- Holds a cat toy's tail cord in a socket, and slides on the floor as the toy's rear support.
- Cord: 6 mm braid, which stays in for good.
- Socket, measured inward from its outer end face: bore 9.8 mm at the mouth, narrowing to 9.6 mm, and 9.0 mm long. It ends on a flat inner face. Socket outside at the mouth: 13.7 mm.
- A turning ball passes 11.5 mm in from the datum; nothing may touch it.
- Pull along the cord: 30 N. The plug may sit at any turn, and should come out by hand from the inside.
- The whole toy, with its plug, must be no longer than 90 mm, which leaves 24 mm outside the socket.
- Dry floors, about 1.3 m/s, light contact.
- Quantity: 300,000 a year.

A click fit saves a fastener, and polycarbonate is tough enough for it. The body is a cone 13.5 mm long, from 12.4 mm at the shoulder to 10 mm at a rounded rim that slides on the floor. The cord is glued in 11.5 mm deep: 30 N over π × 6 × 11.5 mm² is 0.14 MPa in the glue.

Two fingers, 4.6 mm wide and about 1.2 mm thick, run through the bore and end in square barbs. Square faces don't cam out under load, yet the fingers can be pinched from inside. Going in, each bends 0.5 mm over 8.35 mm. The fingers are curved across their width, so their inner edges lie 1.2 mm from the neutral axis, twice as far as in a flat strip: 3 × 1.2 × 0.5 / 8.35² = 2.6% strain. Polycarbonate takes about 4% in a joint that is seldom opened.

At 30 N each barb takes 15 N at a lever of 1.1 mm. Just below the barb the curved section has a modulus of 0.7 mm³ at its inner edges: 15 × 1.1 / 0.7 = 24 MPa in bending, and 3 in tension, well under yield. A 0.2 mm radius eases the barb's root. The tips stop 0.85 mm short of the ball. Two slides in the mould form the undercuts behind the barbs.

CAD program (build123d, mm):

```python
"""Tail plug."""

import math
from build123d import *

DRAFT = 0.5
LEAD_IN = 0.3
BLEND_R = 0.35  # in the inside corners of mouldings
RUNNING_GAP = 0.1  # on the radius of a moulded journal; the spigot has half of it
CATCH_PLAY = 0.15  # behind a barb or a head
BAND_BORE_R = 29.5
TAIL_SOCKET_END = 38.5
TAIL_BORE_R = 4.9
BUCKLE_R = 7.5
BARB_L = 1.5
BARB_LAND = 0.3
PLUG_R, PLUG_TIP_R, PLUG_L, PLUG_EDGE_R, CORD_SEAT = 6.2, 5, 13.5, 0.5, 11.5
FINGER_W, FINGER_T, FINGER_ROOT_Z, FINGER_GAP_ANGLE, BARB_H, BARB_BLEND_R = 4.6, 1.2, 0.8, 57, 0.55, 0.2
PLUG_CATCH_Z = TAIL_SOCKET_END - BAND_BORE_R + CATCH_PLAY  # just past the socket's inner face
CORD_D = 6


def polar(r, angle):
    return (r * math.cos(math.radians(angle)), r * math.sin(math.radians(angle)))


def profile(*points, plane=Plane.XZ, blends=()):
    """A closed outline. A third number is the radius of the arc that leads to that point, positive if it turns clockwise. The corners nearest to blends are rounded."""
    with BuildSketch(plane) as outline:
        with BuildLine():
            for a, b in zip(points, points[1:] + points[:1]):
                if len(b) > 2:
                    RadiusArc(a[:2], b[:2], b[2])
                else:
                    Line(a[:2], b)
        make_face()
        for corner in blends:
            fillet(outline.vertices().sort_by_distance(corner)[0], BLEND_R)
    return outline.sketch


def finger(width, *section):
    """A spring finger on the +y side of a sleeve, from its half section (r, z), which starts at the root."""
    root_z, top = section[0][1], max(point[1] for point in section)
    with BuildPart() as piece:
        revolve(profile(*section), Axis.Z)
        extrude(profile((-width / 2, root_z), (width / 2, root_z), (width / 2 - 0.1, top), (0.1 - width / 2, top)), BUCKLE_R, (0, 1, 0), mode=Mode.INTERSECT)
    return piece.part


spigot_r, bore_r = TAIL_BORE_R - RUNNING_GAP / 2, CORD_D / 2 + 0.05  # the spigot is slit, and yields where the bore is tight
end_z, floor_z, tip_z = PLUG_CATCH_Z - 0.5, CORD_SEAT - PLUG_L, PLUG_CATCH_Z + BARB_L
inner_r, neck_r = spigot_r - FINGER_T - 0.1, spigot_r - 0.09
with BuildPart() as plug:
    revolve(profile(
        (bore_r + 0.45, -PLUG_L), (PLUG_TIP_R - PLUG_EDGE_R, -PLUG_L), (PLUG_TIP_R, PLUG_EDGE_R - PLUG_L, -PLUG_EDGE_R), (PLUG_R, -1), (PLUG_R, 0), (spigot_r, 0), (spigot_r - 0.08, end_z - LEAD_IN), (spigot_r - 0.08 - LEAD_IN, end_z),
        (inner_r + 0.1, end_z), (inner_r, 0), (0, 0), (0, floor_z), (bore_r, floor_z), (bore_r + 0.1, 0.4 - PLUG_L), blends=[(spigot_r, 0), (inner_r, 0)]), Axis.Z)
    # Two fingers keep their whole section up to square barbs, which have a round root
    with BuildSketch(Plane.XY.offset(FINGER_ROOT_Z)):
        with PolarLocations(0, 2):
            Polygon(*[polar(r, 90 + angle) for r, angle in ((2, FINGER_GAP_ANGLE), (2, -FINGER_GAP_ANGLE), (2 * PLUG_R, -FINGER_GAP_ANGLE), (2 * PLUG_R, FINGER_GAP_ANGLE))], align=None)
    extrude(amount=end_z, taper=-DRAFT, mode=Mode.SUBTRACT)
    with PolarLocations(0, 2):
        add(finger(
            FINGER_W, (inner_r + 0.02, FINGER_ROOT_Z), (spigot_r - 0.02, FINGER_ROOT_Z), (neck_r - 0.02, PLUG_CATCH_Z - BARB_BLEND_R), (neck_r - 0.02 + BARB_BLEND_R, PLUG_CATCH_Z, BARB_BLEND_R),
            (neck_r + BARB_H, PLUG_CATCH_Z), (neck_r + BARB_H, PLUG_CATCH_Z + BARB_LAND), (neck_r - LEAD_IN, tip_z), (inner_r + 0.12, tip_z)))

result = plug.part
```
